A servo motor's shaft takes 10 N m at peak from its rotor to a pulley that pulls with 500 N at the middle of a 19 k6 x 40 mm end with an M6 centre thread. Measured back from the shoulder behind that end, it carries a lip seal on 20 mm at 1.5 to 6.5 mm, a 20 x 14 mm bearing from 9 mm, a 24 mm bore rotor core with end discs from 35.25 to 104.75 mm, a 17 x 12 mm locating bearing from 127 mm, a 17 mm bore spacer to 154.5 mm, a 15 mm bore shim to 155 mm, a keyed 15 mm brake hub from 155 to 170 mm, an M15 x 1 nut behind it, and at 182 mm an encoder's 1:10 taper, 9.25 mm wide at its mouth, with an M5 screw. Coolant reaches the front end, and 20,000 are needed a year.

Diameters step down both ways from a 26 mm collar, so each part slides on from its own end and stops on a shoulder or on the part before it. The front bearing goes on from the front, and after it the seal, over a thimble that keeps its lip off the shoulder's square edge. Core, rear bearing, spacer, shim and brake hub follow from the rear.

Under the pulley's pull the worst section is the grinding run-out behind the front bearing, 19.6 mm across: 17,100 N mm / 740 mm³ = 23 MPa in bending. C45 carries that easily and can be hardened where the seal's lip runs. The shaft is turned from bar and its seats are ground between centres.

The core's seat is 24.04 mm, for a shrink fit that needs no key. Behind it the shaft narrows to 21 mm, and between rear bearing and hub to 16.9 mm, so parts pass freely until they reach their seats. So does the front bearing: from the shoulder to 8.5 mm the shaft is ground to 19.95 mm, 0.05 mm under the bearing's bore, and a short cone leads up to the seat at 9 mm. At the seat's 20.01 mm, 0.01 mm over the bore, the bearing would be pressed across the track of the seal's lip and could score it, which lets coolant in. The seal takes a 20 mm shaft to h11, down to 19.87 mm, so its lip still seals on the smaller track. A keyway 5 mm wide and 3 mm deep drives the brake. The M5 thread lies beyond the taper, 23 mm deep from the end.

CAD program (CadQuery, mm):

```python
"""Shaft."""

import math
import cadquery as cq

STATOR_AT = 37.5
SHIELD_AT = 102.5
LEAD_IN = 0.5
TAP_DRILL = {2.5: 2.05, 3: 2.5, 4: 3.3, 5: 4.2, 6: 5, 10: 9, 16: 14.5}
END_THREAD = (6, 16, 20)
END_D, END_LENGTH, END_CHAMFER = 19, 40, 0.8
SEAL_LEAD_IN = (0.1, 0.4)  # breaks the edge of the square shoulder behind the shaft's end
SEAL_TRACK_D = 19.95  # the front bearing passes the track of the seal's lip without touching it
CENTRE_D = 8.5  # mouth of the centre hole
FRONT_BEARING = (20, 47, 14, 28.6, 8)  # 6204: bore, outside, width, over the inner ring, ball
FRONT_BEARING_AT = 9
COLLAR_AT = FRONT_BEARING_AT + FRONT_BEARING[2]
REAR_BEARING = (17, 40, 12, 24.4, 6.75)  # 6203
REAR_BEARING_AT = 127
SPACER_AT = REAR_BEARING_AT + REAR_BEARING[2]
SHEET_T = 0.5
MIDDLE_AT = (STATOR_AT + SHIELD_AT) / 2
CORE_BORE = 24
PACKS, PACK_SHEETS = 3, 43
PACK = PACK_SHEETS * SHEET_T
CORE_AT = MIDDLE_AT - PACKS * PACK / 2
DISC_T = 2.5
HUB_AT = 155
KEY_W, KEY_LENGTH, KEY_DEPTH, KEY_AT = 5, 10, 3, 161  # DIN 6885 A
SHIM_T = 0.5
SHIM_AT = HUB_AT - SHIM_T
COLLAR_D, WAIST_D, NECK_D, TAIL_D, TAIL_AT, CORE_SEAT_END_AT = 26, 21, 16.9, 15, 182, 107
NECK_END_AT, RELIEF_AT, RELIEF_W, RELIEF_D = SHIM_AT - 1, 167.5, 2, 13.4  # the tail is threaded M15 x 1 from this relief on
BEARING_FIT, CORE_FIT, HUB_PLAY = 0.01, 0.04, 0.02
UNDERCUT_W, UNDERCUT_DEPTH = 1.3, 0.2
TAPER_D, TAPER, TAPER_DEPTH, TAIL_THREAD = 9.25, 0.1, 12, (5, 23, 26)  # the 1:10 taper of 56 mm motor encoders


def tan(angle):
    return math.tan(math.radians(angle))


def section(points):
    """Half section through (radius, z) points, to be revolved about Z."""
    return cq.Workplane("XZ").polyline(points).close()


def blind_hole(d, depth, drill, drilled):
    """A tapped or reamed hole below z = 0, with its drill's run-on and point."""
    return section([
        (0, 0), (d / 2, 0), (d / 2, -depth), (drill / 2, -depth), (drill / 2, -drilled), (0, -drilled - drill / 2 / tan(59)),
    ]).revolve(360, (0, 0, 0), (0, 1, 0))


def tapped(d, depth, drilled):
    return blind_hole(d, depth, TAP_DRILL[d], drilled)


def undercut(d, start):
    """Profile points of the grinding wheel's run-out beside a shoulder."""
    return [(d / 2 - UNDERCUT_DEPTH, start), (d / 2 - UNDERCUT_DEPTH, start + UNDERCUT_W)]


END_SEAT_D, FRONT_SEAT_D, REAR_SEAT_D = END_D + BEARING_FIT, FRONT_BEARING[0] + BEARING_FIT, REAR_BEARING[0] + BEARING_FIT
CORE_SEAT_D, HUB_SEAT_D, COLLAR_END_AT = CORE_BORE + CORE_FIT, TAIL_D - HUB_PLAY, CORE_AT - DISC_T
NOSE = 1.4  # length of the lead-in to the rear bearing's seat; the core's is three times as long
REAR_SEAT_END_AT = SPACER_AT - LEAD_IN
TAPER_BORE = [(TAPER_D / 2 + 0.3, TAIL_AT), ((TAPER_D - LEAD_IN * TAPER) / 2, TAIL_AT - LEAD_IN), ((TAPER_D - TAPER_DEPTH * TAPER) / 2, TAIL_AT - TAPER_DEPTH)]
KEY_FLOOR = cq.Plane(origin=(0, TAIL_D / 2 - KEY_DEPTH, KEY_AT), xDir=(0, 0, 1), normal=(0, 1, 0))

end, track, front, core, rear, tail = END_SEAT_D / 2, SEAL_TRACK_D / 2, FRONT_SEAT_D / 2, CORE_SEAT_D / 2, REAR_SEAT_D / 2, HUB_SEAT_D / 2
shaft = section([
    (0, -END_LENGTH), (end - END_CHAMFER, -END_LENGTH), (end, END_CHAMFER - END_LENGTH), (end, -UNDERCUT_W), *undercut(END_SEAT_D, -UNDERCUT_W),
    (track - SEAL_LEAD_IN[0], 0), (track, SEAL_LEAD_IN[1]), (track, FRONT_BEARING_AT - LEAD_IN), (front, FRONT_BEARING_AT), (front, COLLAR_AT - UNDERCUT_W), *undercut(FRONT_SEAT_D, COLLAR_AT - UNDERCUT_W),
    (COLLAR_D / 2, COLLAR_AT), (COLLAR_D / 2, COLLAR_END_AT),
    *undercut(CORE_SEAT_D, COLLAR_END_AT), (core, COLLAR_END_AT + UNDERCUT_W), (core, CORE_SEAT_END_AT), (WAIST_D / 2, CORE_SEAT_END_AT + 3 * NOSE), (WAIST_D / 2, REAR_BEARING_AT),
    *undercut(REAR_SEAT_D, REAR_BEARING_AT), (rear, REAR_BEARING_AT + UNDERCUT_W), (rear, REAR_SEAT_END_AT), (NECK_D / 2, REAR_SEAT_END_AT + NOSE),
    (NECK_D / 2, NECK_END_AT - NOSE), (tail, NECK_END_AT), (tail, RELIEF_AT), (RELIEF_D / 2, RELIEF_AT), (RELIEF_D / 2, RELIEF_AT + RELIEF_W), (tail, RELIEF_AT + RELIEF_W),
    (tail, TAIL_AT - END_CHAMFER), (tail - END_CHAMFER, TAIL_AT), *TAPER_BORE, (0, TAIL_AT - TAPER_DEPTH),
]).revolve(360, (0, 0, 0), (0, 1, 0))

# centre hole DIN 332 DR M6
shaft = (
    shaft.faces("<Z").workplane()
    .cskHole(END_THREAD[0], CENTRE_D, 60, depth=END_THREAD[0])
    .cut(tapped(*END_THREAD).rotate((0, 0, 0), (1, 0, 0), 180).translate((0, 0, -END_LENGTH)))
)
shaft = shaft.cut(tapped(*TAIL_THREAD).translate((0, 0, TAIL_AT)))
shaft = shaft.cut(cq.Workplane(KEY_FLOOR).slot2D(KEY_LENGTH, KEY_W).extrude(KEY_W))

result = shaft
```
